Two equal gears, with an idler between them, carry the drive for a robot's tool across its wrist joint. Design the gear. z = 0 is the outer face of the ball bearing beside it.

- Shaft: 12 mm, with a 4 × 4 × 20 key centred at z = 10.5 and standing 1.5 mm proud. A circlip sits at z = 21.
- The bearing's inner ring is 18.4 mm across; nothing may touch its outer ring.
- Screw heads stand up to z = 5, from 19.7 mm radius outward.
- The idler has 29 teeth of module 2, 20° pressure angle, from z = 9 to 21, at 51 mm centre distance.
- The housing leaves 31 mm of radius, and its lid is at z = 26.8.
- 17 N·m, reversing, at 2,400 rpm, in grease. No play is allowed on the shaft.
- Flanks can't be ground after hardening; 0.2 mm of backlash is allowed.
- 4,000 a year.

With a 51 mm centre distance the gear has 22 teeth and a 48 mm tip circle. At that size the teeth would hit the screw heads, so they start at z = 9, 4 mm above them. A 24 mm hub bridges the gap inside the ring of heads. Its last 2 mm narrow to 18 mm and rest on the bearing's inner ring alone.

The tooth force is 17 / 0.022 = 773 N, or about 98 MPa of bending on 12 mm of face with a form factor of 0.33. I use 16MnCr5, turned, hobbed and case-hardened. The teeth are thinned for their half of the backlash, since the flanks stay as hardened.

Reversing torque would hammer a loose key. The bore is therefore ground 0.02 mm tight along its full 21 mm. The gear is shrunk on, so that no pressing force passes through the bearing. At 180 °C, about the most that its hardened teeth bear, the bore opens by 0.022 mm. The shaft's end is therefore chilled to -40 °C as well, which takes 0.008 mm off it and leaves 0.01 mm to slip the gear on.

The part in build123d (millimetres):

```python
"""Cross gear. The bearing's outer face, z = 0 in the brief, lies at z = 76 here."""

import math
from collections import namedtuple
from build123d import *

Gear = namedtuple("Gear", "module teeth")
Round = namedtuple("Round", "outside inside ramps", defaults=((), ()))


def polar(radius, angle):
    return radius * math.cos(math.radians(angle)), radius * math.sin(math.radians(angle))


def tips(gear):
    return gear.module * (gear.teeth + 2)


KEYS = {12: (4, 4, 20, 2.5), 14: (5, 5, 14, 3), 17: (5, 5, 14, 3), 24: (8, 7, 25, 4), 25: (5, 5, 14, 3), 32: (10, 8, 40, 5)}  # DIN 6885, by shaft: width, height, length, depth; the key for 25 is smaller than the standard's
TIGHT = 0.02  # on pressed bearing rings, bushes and hubs
LEAD_IN, RAMP = 0.5, 20  # at 45 degrees on every edge; degrees, where a seal passes
BACKLASH = {1.5: 0.15, 2: 0.2, 3: 0.25}  # of a mesh, by module, half of it off each gear
CROSS_TOP = 76
CROSS_GEARS = (85, 97)
CROSS_GEAR = Gear(2, 22)
CROSS_GEAR_BLANK = Round([(18, CROSS_TOP, CROSS_TOP + 2), (24, CROSS_TOP + 2, CROSS_GEARS[0]), (tips(CROSS_GEAR), *CROSS_GEARS)], [(12 - TIGHT, CROSS_TOP, CROSS_GEARS[1])])


def rounded_outline(corners):
    """A closed outline through corners (u, v, radius)."""
    with BuildSketch() as outline:
        with BuildLine():
            Polyline(*[c[:2] for c in corners], close=True)
        make_face()
        for u, v, radius in corners:
            if radius:
                fillet(outline.vertices().sort_by_distance((u, v, 0))[0], radius)
    face = outline.face()
    return face if face.normal_at().Z > 0 else -face


def spin(outline, on=Plane.XY, mode=Mode.ADD, blend=0):
    """Revolves an outline of (diameter, height) about a plane's normal; blend rounds its corners where there is room."""
    corners = []
    for before, (d, z), after in zip(outline[-1:] + outline[:-1], outline, outline[1:] + outline[:1]):
        room = min(math.hypot((d - e) / 2, z - h) for e, h in (before, after))
        corners.append((d / 2, z, min(blend, 0.4 * room) if d else 0))
    half = Plane(on.origin, on.x_dir, -on.y_dir) * rounded_outline(corners)
    revolve(half, Axis(on.origin, on.z_dir), mode=mode)


def prism(face, on, start, end, mode=Mode.ADD, taper=0):
    """Extrudes a face along a plane's normal, from one height to another."""
    extrude(on.offset(start) * face, abs(end - start), on.z_dir * math.copysign(1, end - start), taper=taper, mode=mode)


def plate_outline(w, h, r=0, at=(0, 0)):
    return rounded_outline([(at[0] + u * w / 2, at[1] + v * h / 2, r) for u, v in ((1, 1), (-1, 1), (-1, -1), (1, -1))])


def stepped(steps, inward, ramps=()):
    """The (diameter, height) line of a row of steps, with a lead-in or a ramp on each edge."""
    line, sign = [], -1 if inward else 1
    for k, (d, start, end) in enumerate(steps):
        edges = {z: (low, round((d - low) / 2 / math.tan(math.radians(RAMP)), 1)) for z, low in ramps}
        (first, rise), (final, fall) = (edges.get(z, (d - 2 * sign * LEAD_IN, LEAD_IN)) for z in (start, end))
        free_start = k == 0 or sign * (d - steps[k - 1][0]) > 2 * LEAD_IN
        free_end = k == len(steps) - 1 or sign * (d - steps[k + 1][0]) > 2 * LEAD_IN
        line += [(first, start), (d, start + rise)] if free_start else [(d, start)]
        line += [(d, end - fall), (final, end)] if free_end else [(d, end)]
    return list(dict.fromkeys(line))


def lines_of(piece):
    """The outer and the inner line of a round piece; a blind bore ends on the axis."""
    start, end = piece.outside[0][1], piece.outside[-1][2]
    outer, inner = stepped(piece.outside, False, piece.ramps), stepped(piece.inside, True)
    if not inner:
        return outer, [(0, start), (0, end)]
    if inner[0][1] > start:
        inner = [(0, start), (0, inner[0][1]), (inner[1][0], inner[0][1])] + inner[2:]
    if inner[-1][1] < end:
        inner = inner[:-2] + [(inner[-2][0], inner[-1][1]), (0, inner[-1][1]), (0, end)]
    return outer, inner


def turn(piece):
    outer, inner = lines_of(piece)
    spin(outer + inner[::-1])


def gap_sides(module, teeth, count):
    """Radius and half angle (degrees) of a tooth gap, from its root to past the tips: a 20 degree involute."""
    pitch = module * teeth / 2
    base, root = pitch * math.cos(math.radians(20)), pitch - 1.25 * module
    low, high = max(base, root + 0.3 * module), pitch + 1.1 * module

    def involute(radius):
        angle = math.acos(min(base / radius, 1))
        return math.tan(angle) - angle

    def half(radius):
        return math.degrees(math.pi / 2 / teeth + BACKLASH[module] / 4 / pitch + involute(radius) - involute(pitch))

    radii = [low + (high - low) * k / (count - 1) for k in range(count)]
    return [(root, 0.75 * half(low))] + [(radius, half(radius)) for radius in radii]


def toothed(blank, gear):
    """From where to where a blank has teeth."""
    return next(step[1:] for step in blank.outside if step[0] == tips(gear))


def spur(blank, gear):
    turn(blank)
    upper = [polar(*side) for side in gap_sides(*gear, 3)]
    lower = [(x, -y) for x, y in upper]
    with BuildSketch(mode=Mode.PRIVATE) as gap:
        with BuildLine():
            Polyline(upper[1], upper[0], lower[0], lower[1])
            ThreePointArc(*lower[1:])
            Line(lower[3], upper[3])
            ThreePointArc(*upper[:0:-1])
        make_face()
    start, end = toothed(blank, gear)
    with PolarLocations(0, gear.teeth):
        add(Solid.extrude(Pos(0, 0, start) * gap.face(), (0, 0, end - start)), mode=Mode.SUBTRACT)


def hub_depth(d):
    """From the axis to the roof of a hub's keyway."""
    return d / 2 + KEYS[d][1] - KEYS[d][3] + 0.3


def hub_keyway(d, start, end):
    prism(plate_outline(hub_depth(d), KEYS[d][0], 0, (hub_depth(d) / 2, 0)), Plane.XY, start, end, Mode.SUBTRACT)


def hub_of(blank):
    """The shaft that a keyed gear sits on, and from where to where."""
    d, start, end = min(blank.inside)
    return round(d), start, end


blank = CROSS_GEAR_BLANK
gear = CROSS_GEAR

with BuildPart() as wheel:
    spur(blank, gear)
    hub_keyway(*hub_of(blank))

result = wheel.part
```
